The steered front wheel of a 500 kg sweeping robot must not turn so far that its cables tear. A fixed stop on each side catches a tongue on the turning fork.
- The stop hangs from the underside of a steel plate, centred 125 mm from the steering axis and 76.5° from straight ahead.
- The tongue is 24 mm wide, reaches 135 mm from the axis, and passes 42 to 52 mm below the plate.
- Steering uses 65° each way. Contact must come after that, and before 68°.
- The steering servo can push with 160 N·m.
- A round guard, 108 mm in radius, encloses the steering gear in front. A second guard begins 16 mm ahead of the axis and runs rearward.
- Road grit and water. 600 a year.

A plain round pin does this. It meets the tongue's flank in the same way on either side, and needs only a saw cut from S235 bar before it is welded to the plate.

Its length is 52 mm, so it covers the full depth of the tongue.

The diameter is settled by bending at the weld. 160 N·m at a lever of about 123 mm is 1300 N. It acts 47 mm below the plate, which gives 61 N·m. In a 20 mm pin that is 78 MPa, a third of the yield stress. A 14 mm pin would see 227 MPa and have nothing left for a kerb strike.

With 20 mm, contact comes when the centres are 12 + 10 = 22 mm apart across the tongue, or 10.1° at this radius. The fork therefore stops at 66.4°, 1.4° beyond its working range. The pin clears the round guard by 7 mm and the second one by 3 mm.

The part in CadQuery (millimetres):

```python
"""Steering stop. The origin is on the pin's own axis at its free lower end; the end at z = 52 is welded to the plate."""

import cadquery as cq

DECK_TOP = 376
HEAD_T = 10
HEAD_Z = DECK_TOP - HEAD_T
SLEW_RING = (80, 165, 22)
GEAR_H = 20
GEAR_Z = HEAD_Z - SLEW_RING[2] - GEAR_H
CROWN_T = 10
STOP_D = 20

pin = cq.Workplane("XY").circle(STOP_D / 2).extrude(HEAD_Z - GEAR_Z + CROWN_T)

result = pin
```
